Two upright supports, one on each side, hold a connector panel above the drives in a robot's arm. Both should be the same piece, so 1,000 a year.

For one support, take the arm's floor as z = 0, the inner face of the arm's rim as y = 0 with y inward, and x = 0 at its middle. The rim has countersunk 4.5 mm holes at x = ±31, z = 9, and screws come from outside. The panel's underside lies at z = 167, with M3 screws from above at x = ±26, y = 8.6. Motor plates reach out to y = 3 between z = 37 and 61. A motor's plugs, around x = −7 and z = 76 to 99, must be reached by hand from the side. Panel and fittings weigh 0.7 kg and see 30 m/s²; allow 15 N per support. An earth wire ends here.

Only 3 mm lie between rim and motor plates, which points to sheet metal: DC01, 2.5 mm thick, leaving 0.5 mm. It is laser cut, bent once at the top and zinc plated. The flange's two nut holes end 1.5 mm from the bend, which would pull them oval, so they are cut as 3 mm pilots and drilled to 4.2 mm after bending; the model still has them at 4.2 mm, not as pilots.

The web is 76 mm wide and 167 mm high; the flange reaches to y = 13.7 to take the panel. Nobody can hold a nut behind either face, so clinch nuts are pressed in: M4 at the foot, M3 in the flange. The M4 nuts set the width: they sit 7 mm from the leg's side edges, as nuts of this size need. A leg 74 mm wide would leave them 6 mm, 1 mm too little: the edge would bulge and grip them less.

A window of 46 × 92 mm, from z = 26 to 118, opens the way to the motor's plugs. It leaves two strips, each 15 mm wide. If one leg stood alone with 15 N sideways at its top, they would see 15 × 141 / 31 = 68 MPa, which mild steel takes easily.

A hole above the window takes the earth stud. Everything is symmetrical about the middle, so the same piece turned round serves the other side.

CAD program (CadQuery, mm):

```python
"""Bracket leg."""

import cadquery as cq

CLINCH = {3: (4.2, 6.3, 1.5), 4: (5.4, 7.9, 2)}  # self-clinching nuts: hole, body, height
SHEET = 2.5
OUTER_HIGH = 24
TRAY_R = 39
TRAY_FLOOR = 21
COVER_HIGH = 169
COVER_WALL = 2.5
TOP_PANEL_Z = OUTER_HIGH + COVER_HIGH - COVER_WALL - SHEET
LEG_LONG = 76  # leaves 7 mm from the M4 nuts' middles to the side edges
LEG_FLANGE = 13.7
LEG_WINDOW = (46, 92)
LEG_WINDOW_Z = 72
LEG_HIGH = TOP_PANEL_Z - TRAY_FLOOR
LEG_FOOT_SCREWS, LEG_FOOT_Z, LEG_TOP_SCREWS, LEG_TOP_Y = (-31, 31), 9, (-26, 26), 30.4
LEG_EARTH_Z = 134


def angle_section(web, flange):
    """A web on the plane x = 0, from y = 0 to web, whose top is bent over toward +x."""
    return (
        cq.Workplane("YZ")
        .moveTo(0, 0)
        .lineTo(SHEET, 0)
        .lineTo(SHEET, web - 2 * SHEET)
        .tangentArcPoint((2 * SHEET, web - SHEET), relative=False)
        .lineTo(flange, web - SHEET)
        .lineTo(flange, web)
        .lineTo(2 * SHEET, web)
        .tangentArcPoint((0, web - 2 * SHEET), relative=False)
        .close()
    )


window = (
    cq.Workplane("XZ")
    .center(0, LEG_WINDOW_Z)
    .rect(*LEG_WINDOW)
    .extrude(-SHEET)
    .edges("|Y")
    .fillet(8)
)
foot_holes = (
    cq.Workplane("XZ")
    .pushPoints([(x, LEG_FOOT_Z) for x in LEG_FOOT_SCREWS])
    .circle(CLINCH[4][0] / 2)
    .extrude(-SHEET)
)
earth_hole = cq.Workplane("XZ").center(0, LEG_EARTH_Z).circle(4 / 2).extrude(-SHEET)
top_holes = (
    cq.Workplane("XY")
    .workplane(offset=LEG_HIGH - SHEET)
    .pushPoints([(x, TRAY_R - LEG_TOP_Y) for x in LEG_TOP_SCREWS])
    .circle(CLINCH[3][0] / 2)
    .extrude(SHEET)
)

leg = (
    angle_section(LEG_HIGH, LEG_FLANGE)
    .extrude(LEG_LONG / 2, both=True)
    .cut(window)
    .cut(foot_holes)
    .cut(earth_hole)
    .cut(top_holes)
)

result = leg
```
